- Bottom layer of a French press's filter: it carries the mesh when the plunger is pulled up, and lets the drink through.
- Datum: its upper face at the centre.
- Mesh: 0.2 mm cloth lying on the datum, flat to radius 38 mm, then rising at 30° to the glass (bore 95 ±0.5 mm). The outermost edge must stay free to follow the glass.
- Stem: 8 mm across, standing on the datum, with a soft 5 mm spigot below. It is fixed for good and must not spin when the user unscrews the filter.
- Pulling up: about 10 N spread over the mesh. Pressing on grounds: 40 N from below, with a factor of 1.5, backed by a plate above the mesh.
- Hot coffee, hand washing, fingers on the edges.
- 100,000 a year.

Stamping suits this volume: 0.8 mm 304 strip is blanked, its rim raised, and the windows pierced last. Tumbling takes off the sharp edges.

Three spokes, each 14 mm wide, join a hub of 15 mm radius to the outer ring. Between them the windows open about 2,070 mm², some 29% of the bore. Their corners are rounded 4 mm.

The rim rises at 30° from radius 38 mm, so it supports the mesh along its slope and stiffens the ring. It ends at radius 43 mm, which leaves the mesh's edge free.

The centre hole is a hexagon, 5.2 mm across flats. The stem's spigot is peened into it, and the flats stop it from spinning.

On the pull, 10 N at a mean lever of 28 mm gives about 113 MPa round the spigot's peened head, 7.4 mm across, without counting hoop support. 304 yields above 205 MPa.

CAD program (CadQuery, mm):

```python
"""Cross plate. Its underside is at z = 0, so the brief's datum, the upper face, is at z = cross_t."""

from math import cos, radians, sin, tan
import cadquery as cq

spigot_d = 5
cross_t, cross_r, dish_r, dish_angle = 0.8, 43, 38, 30
spoke_count, spoke_w, hub_r, window_r, window_corner = 3, 14, 15, 34, 4
form_r = 2  # inside radius of the rim's bend
rivet_flats = spigot_d + 0.2


def slope(angle):
    return tan(radians(angle))


def make_rivet_hole():
    return (
        cq.Workplane("XY")
        .polygon(6, rivet_flats / cos(radians(30)))
        .extrude(cross_t)
        .edges("|Z")
        .fillet(cross_t)
    )


def cross_dish():
    """A round dish of even thickness, bent up at dish_r."""
    bend_x = dish_r - (form_r + cross_t / 2) * slope(dish_angle / 2)
    bend_z = cross_t + form_r
    rim_z = cross_t / 2 + (cross_r - dish_r) * slope(dish_angle)
    rim_half = cross_t / 2 / cos(radians(dish_angle))

    def on_bend(radius, angle):
        return (bend_x + radius * sin(radians(angle)), bend_z - radius * cos(radians(angle)))

    outer_r = form_r + cross_t
    return (
        cq.Workplane("XZ")
        .moveTo(0, 0)
        .lineTo(bend_x, 0)
        .threePointArc(on_bend(outer_r, dish_angle / 2), on_bend(outer_r, dish_angle))
        .lineTo(cross_r, rim_z - rim_half)
        .lineTo(cross_r, rim_z + rim_half)
        .lineTo(*on_bend(form_r, dish_angle))
        .threePointArc(on_bend(form_r, dish_angle / 2), on_bend(form_r, 0))
        .lineTo(0, cross_t)
        .close()
        .revolve(360, (0, 0, 0), (0, 1, 0))
    )


def make_windows():
    windows = (
        cq.Sketch()
        .circle(window_r)
        .circle(hub_r, mode="s")
        .parray(window_r, 0, 360, spoke_count)
        .rect(2 * window_r, spoke_w, mode="s")
        .reset()
        .vertices()
        .fillet(window_corner)
        .reset()
    )
    return cq.Workplane("XY").placeSketch(windows).extrude(cross_t)


result = cross_dish().cut(make_windows()).cut(make_rivet_hole())
```
